Wafer cassettes ride on a vehicle's deck, one on each side. We want an upright screen at the outer edge of each deck plate, so that a passer-by's sleeve or elbow doesn't touch the cassette. Staff must still see the wafers. 80 a year.

The deck plate is 21 mm thick and 300 mm long. Its edge has two M4 threads at half its thickness, 148 mm apart; take their line as the datum. A strip 168 mm long, 18 mm high and 3 mm thick spreads the screws' pressure from outside. The cassette is 215 mm long, stands 48 mm inside the plate's edge, and reaches 214 mm above the datum. Stay below its top, out of the gripper's way.

Somebody leaning on the upper edge pushes with 50 N; the cassette must not be touched then.

It has to be clear and survive knocks, which points to polycarbonate sheet; acrylic would crack at the screws. The outline is routed from 5 mm sheet, with 20 mm corners at the top so that nothing catches.

The screen is 202 mm wide and ends 194 mm above the screws, 20 mm under the cassette's top.

Bending settles the thickness. Pushed inward with 50 N, it bends over the deck plate's upper edge, 183.5 mm below the top. With I = 202 × 5³ / 12 = 2,100 mm⁴ and E = 2,300 MPa the edge moves 21 mm, less than half of the 48 mm gap. The stress is 50 × 183.5 / 842 = 11 MPa.

The foot reaches 9 mm below the screws, level with the strip. Two 4.5 mm holes take the M4 screws.

The part in CadQuery (millimetres):

```python
"""Guard."""

import cadquery as cq

CLEAR = {2: 2.4, 3: 3.4, 4: 4.5, 5: 5.5, 6: 6.6, 8: 9, 10: 11, 12: 13.5}
GUARD, GUARD_CORNER, GUARD_STRIP, GUARD_SCREW = (202, 203, 5), 20, (168, 18, 3), 74

GUARD_SCREWS = [(-GUARD_SCREW, 0), (GUARD_SCREW, 0)]

foot = -GUARD_STRIP[1] / 2

result = (
    cq.Workplane("XY", origin=(0, foot, 0))
    .box(*GUARD, centered=(True, False, False))
    .edges("|Z and >Y")
    .fillet(GUARD_CORNER)
    .cut(cq.Workplane("XY").pushPoints(GUARD_SCREWS).circle(CLEAR[4] / 2).extrude(GUARD[2]))
)
```
